This crank lifts a robot's forearm through a link rod pinned by an M12 screw at 320 mm radius; the rod is loaded with up to 3.0 kN, at 40° to the crank, in a plane 47 mm inward of the gear sector on the crank's outer face. The sector is held by four M8 screws and two 10 mm dowels on a 98 mm circle, and its 80 mm bearing ring needs clamping; a fixed 72 mm flange stands in the middle, and a block leaves 14 mm of room. Seen from inside, anticlockwise from the rod's pin, a balancer pushes with 1.9 kN on an M10 screw at 92 mm and 68°, and a 24 mm stop pin at 73 mm stands at -74° in mid-swing, to end the swing 46° either way; 40 are needed a year.

All the holes run in one direction, so a laser-cut plate does the job. In 14 mm of room I use 12 mm.

The arm is 44 mm wide. Where it leaves the hub, 265 mm from the rod, the 1.9 kN across it bends it with 133 MPa. The 2.3 kN along it acts 41 mm outside the plate's middle and adds 90 MPa. S355 carries that with a factor of about 1.5; mild steel would have next to no margin.

The hub has a radius of 59 mm and a hole of 73.5 mm. That clears the fixed flange by 0.75 mm all round, and leaves a rim that clamps the 80 mm bearing ring in the sector. A rounded boss carries the balancer's screw.

The arm's own edge meets the stop pin at one end of the swing. For the other end I add a horn, 22 mm wide, which reaches 82 mm from the axis at -138°. The dowel holes are reamed together with the sector, so the two stay a pair.

CAD program (CadQuery, mm):

```python
"""Crank."""

import math
import cadquery as cq


def polar(r, angle, about=(0, 0)):
    return about[0] + r * math.cos(math.radians(angle)), about[1] + r * math.sin(math.radians(angle))


def circle_of(count, across, first=0):
    return [polar(across / 2, first + 360 * k / count) for k in range(count)]


EDGE_BREAK = 0.3  # on cut edges that a hand meets
STOP_PIN_D = 16
BUFFER_T = 4
FOREARM_DROP = 32
CRANK = 320
PINION_WAY = -100
SECTOR_SCREW_CIRCLE = 98
CRANK_MID = 27  # the crank is in the middle of its swing with the elbow opened so far
ELBOW_SWING = 46
ELBOW_STOP_R = 73
HORN_W = 22
HORN_R = 82
TRUNNION_FLANGE_D = 72
HUB_CLEAR = 1.5
CRANK_T = 12
CRANK_W = 44
CRANK_HUB_R = 59
PIN_R = 92
PIN_BOSS = 13
CRANK_PIN_WAY = -80


def lobe(radius, at, boss, thickness):
    """A hub and a boss, joined by their tangents."""
    way, spread = math.degrees(math.atan2(at[1], at[0])), math.degrees(math.acos((radius - boss) / math.hypot(*at)))
    return (
        cq.Workplane("XY")
        .moveTo(*polar(radius, way - spread))
        .lineTo(*polar(boss, way - spread, at))
        .threePointArc(polar(boss, way, at), polar(boss, way + spread, at))
        .lineTo(*polar(radius, way + spread))
        .threePointArc(polar(radius, way + 180), polar(radius, way - spread))
        .close()
        .extrude(thickness)
    )


FOREARM_WAY = 180 + FOREARM_DROP
STOP_RADIUS = STOP_PIN_D / 2 + BUFFER_T
ELBOW_STOP_WAY = FOREARM_WAY - CRANK_MID - ELBOW_SWING - math.degrees(math.asin((CRANK_W / 2 + STOP_RADIUS) / ELBOW_STOP_R))
HORN_WAY = ELBOW_STOP_WAY - math.degrees(math.asin((HORN_W / 2 + STOP_RADIUS) / ELBOW_STOP_R)) - (FOREARM_WAY - CRANK_MID + ELBOW_SWING)


def sector_screws(way):
    return circle_of(4, SECTOR_SCREW_CIRCLE, way + 45)


def sector_dowels(way):
    return circle_of(2, SECTOR_SCREW_CIRCLE, way)


def at_arm_root(edge):
    c = edge.Center()
    return abs(abs(c.y) - CRANK_W / 2) < 0.01 and 0 < c.x < CRANK / 2


def at_horn_root(edge):
    c = edge.Center()
    return math.dist((c.x, c.y), polar(CRANK_HUB_R, HORN_WAY)) < HORN_W / 2 + 1


pin = polar(PIN_R, CRANK_PIN_WAY - FOREARM_WAY)
arm = cq.Workplane("XY").center(CRANK / 2, 0).slot2D(CRANK + CRANK_W, CRANK_W).extrude(CRANK_T)
horn = (
    cq.Workplane("XY")
    .box(HORN_R, HORN_W, CRANK_T, centered=(False, True, False))
    .edges("|Z")
    .fillet(3)
    .rotate((0, 0, 0), (0, 0, 1), HORN_WAY)
)

piece = lobe(CRANK_HUB_R, pin, PIN_BOSS, CRANK_T).union(arm)
piece = piece.edges("|Z").filter(at_arm_root).fillet(10)
piece = piece.union(horn)
piece = piece.edges("|Z").filter(at_horn_root).fillet(6)
piece = piece.faces("<Z or >Z").edges().chamfer(EDGE_BREAK)

result = (
    piece.faces(">Z")
    .workplane(origin=(0, 0, CRANK_T))
    .pushPoints([(0, 0)])
    .hole(TRUNNION_FLANGE_D + HUB_CLEAR)  # its rim clamps the bearing's outer ring in the sector
    .pushPoints(sector_screws(PINION_WAY + CRANK_MID - FOREARM_WAY))
    .hole(8)
    .pushPoints([pin, *sector_dowels(PINION_WAY + CRANK_MID - FOREARM_WAY)])
    .hole(10)
    .pushPoints([(CRANK, 0)])
    .hole(12)
)
```
